Three arms on one earthed shaft lift the live contact tubes of a 12 kV switch. Design the arm; the shaft's axis is the datum.

- The steel shaft is a hexagon, 27 mm across flats. Arms stand 210 apart along it, and all three must point exactly the same way.
- The tube moves in a straight line 209 from the axis. It carries two opposite 10 mm pins, reaching from 18 to 41 mm either side of the tube's centre. The tube is 40 in diameter.
- Beyond the tube stands a fixed resin leg, 50 wide and centred on the tube. Its near face is 239 from the axis.
- The arm swings 25° either side of square, and 28° at overrun, so the pins move between 209 and 237 mm radius.
- If a tube jams as closing starts, one arm takes about 800 N.
- From pin to shaft the surface path must be at least 200 mm.
- The pins slide thousands of times. 1,800 a year.

An arm that is lever and insulator at once points to cast epoxy, and 1,800 a year pays for a mould.

A fork reaches round the tube. Its tines are 12 thick and 54 apart, which leaves 7 mm beside the tube but only 2 mm beside the leg. The tines end at 253 mm and so reach up to 14 mm past the leg's near face, which is why the fork's end stays open. The slots run from 202 to 244 mm, so a 10 mm pin has about 2 mm to spare at both ends of its path. They are 10.3 wide and lined with cast-in metal strips, since the pins would wear bare resin.

The beam is 30 x 32 mm. At the boss, 800 N x 202 mm over 5,120 mm³ gives 32 MPa, moderate for this resin. Three sheds, standing out 13 mm, add 78 mm of surface path and bring it to over 250.

The boss is 58 in diameter and 56 long. Its hexagon is 27.4 across flats, which leaves 0.2 mm of adhesive all round. The bond cures in a jig that lines up the three arms.

The part in CadQuery (millimetres):

```python
"""Crank arm. The hexagon drives it; epoxy adhesive fills the play, and cures in a jig that holds the three arms in line at the poles' pitch."""

import math
import cadquery as cq

SHAFT_HEX = 27
TINE_Y, TINE_T, FORK_SLOT, FORK_GAP, LINER_T, LINER_MITRE, BOND_LINE = 27, 12, (202, 244), 10.3, 2, 45, 0.2

outer = TINE_Y + TINE_T
fork_end = FORK_SLOT[1] + 9

fork = (
    cq.Workplane("XY")
    .box(fork_end - 150, 2 * outer, 32, centered=(False, True, True))
    .edges("|Z")
    .fillet(4)
    .translate((150, 0, 0))
)
fork_opening = (
    cq.Workplane("XY")
    .box(300 - 174, 2 * TINE_Y, 40, centered=(False, True, True))
    .edges("|Z")
    .fillet(8)
    .translate((174, 0, 0))
)

piece = (
    cq.Workplane("XZ")
    .circle(58 / 2)
    .extrude(56 / 2, both=True)
    .union(cq.Workplane("XY").box(160, 30, 32, centered=(False, True, True)))
    .union(fork.cut(fork_opening))
)

for x in (70, 97, 124):  # sheds
    shed = cq.Workplane("XY").box(6, 56, 58).edges("|X").fillet(10)
    piece = piece.union(shed.translate((x, 0, 0)))

shaft_hole = (
    cq.Workplane("XZ")
    .polygon(6, (SHAFT_HEX + 2 * BOND_LINE) / math.cos(math.radians(30)))
    .extrude(2 * outer, both=True)
)

# the slot through the tines, with the mitred seats of its liners above and below
x0, x1 = FORK_SLOT
keyed = LINER_T * math.tan(math.radians(LINER_MITRE))
gap, seat = FORK_GAP / 2, FORK_GAP / 2 + LINER_T
slot = (
    cq.Workplane("XZ")
    .polyline([
        (x0, -gap),
        (x0, gap),
        (x0 - keyed, seat),
        (x1 + keyed, seat),
        (x1, gap),
        (x1, -gap),
        (x1 + keyed, -seat),
        (x0 - keyed, -seat),
    ])
    .close()
    .extrude(2 * outer, both=True)
)

result = piece.cut(shaft_hole).cut(slot)
```
